- Job: link a toy airplane's rubber motor to its propeller, and turn it through a one-way step on the hub.
- Datum: the hub's front seat; distances run rearward along the shaft.
- Hub from 0 to 13.6 mm, washer to 14, bearing from 14 to 25.2. Their bores are 1.1 mm; the hub's widens to 1.2 mm toward its front, where it opens into a round recess, 4 mm across and 4 mm deep from the seat. The bearing's plug ends at 27.7.
- The driving step stands 2.2 to 3.7 mm from the axis on the hub's front. A spinner leaves 4.1 mm of radius there.
- The rubber loop, 2.4 mm wide and 2 mm thick, hangs at about 42.
- The rear end must pass a 9 mm hole in the nose when the user changes the rubber.
- Load: 6 N of pull and 12 N mm of torque.
- Quantity: 100,000 a year.

One bent wire does all of this. I take 1 mm spring steel 301, which leaves 0.1 mm of play where the bores are narrowest. The torque gives 16 × 12 / (π × 1³) = 61 MPa of shear.

The front end is bent square into a tang that reaches 3.8 mm from the axis. It covers the whole step and stays inside the spinner. The same tang is the stop against the pull.

The rear end is a diamond-shaped hook, which centres the rubber on the shaft's line. It is 7.3 mm high over the wire, so it passes the 9 mm hole. Its upper corner lies 3.2 mm off the line of pull: 6 × 3.2 / 0.098 ≈ 195 MPa, low for this steel.

The wire former bends the tang. The hook is bent only after propeller, washer and bearing are on, so I leave over 6 mm of straight wire behind the plug for the bending jig. All bends have 2 mm radius on the centreline.

The model, in OpenSCAD:

```openscad
// Propeller shaft. x runs forward along its axis; the hub's front seat is at x = 40.

$fn = 96;

SHAFT_D = 1;
SHAFT_R = 2;
HOOK_X = 1;
HOOK = 4;
TANG = 3.8;
HUB_FRONT = 40;

// Corners of the shaft as [x, z], from its driving tang to its diamond hook
function shaft_points() =
    let (
        front = HUB_FRONT + SHAFT_D / 2,
        hook = [for (p = [[1, 0], [0, 1], [-1, 0], [0, -1], [0.6, -0.4]])
            [HOOK_X + HOOK * p[0], HOOK * p[1]]]
    )
    concat([[front, TANG], [front, 0]], hook);

// Direction from p to q, in degrees from x towards z
function heading(p, q) = atan2(q[1] - p[1], q[0] - p[0]);

// Stations [x, z, heading] along the bend at corner p
function bend(before, p, after, radius) =
    let (
        a = heading(before, p),
        turn = (heading(p, after) - a + 540) % 360 - 180,
        r = sign(turn) * radius,
        start = p - radius * tan(abs(turn) / 2) * [cos(a), sin(a)],
        centre = start + r * [-sin(a), cos(a)],
        steps = ceil($fn * abs(turn) / 360)
    )
    [for (i = [0 : steps])
        let (b = a + turn * i / steps)
        [centre[0] + r * sin(b), centre[1] - r * cos(b), b]];

// Round wire through the points, with every corner bent to the radius
module wire(points, diameter, radius) {
    last = len(points) - 1;
    path = [
        [points[0][0], points[0][1], heading(points[0], points[1])],
        for (i = [1 : last - 1])
            each bend(points[i - 1], points[i], points[i + 1], radius),
        [points[last][0], points[last][1], heading(points[last - 1], points[last])]
    ];
    n = $fn;
    rings = len(path);

    polyhedron(
        points = [
            for (s = path, j = [0 : n - 1])
                let (
                    u = diameter / 2 * cos(360 * j / n),
                    v = diameter / 2 * sin(360 * j / n)
                )
                [s[0] - u * sin(s[2]), v, s[1] + u * cos(s[2])]
        ],
        faces = [
            [for (j = [n - 1 : -1 : 0]) j],
            for (i = [0 : rings - 2], j = [0 : n - 1])
                let (k = (j + 1) % n)
                [(i + 1) * n + k, (i + 1) * n + j, i * n + j, i * n + k],
            [for (j = [0 : n - 1]) (rings - 1) * n + j]
        ],
        convexity = 6
    );
}

wire(shaft_points(), diameter = SHAFT_D, radius = SHAFT_R);
```
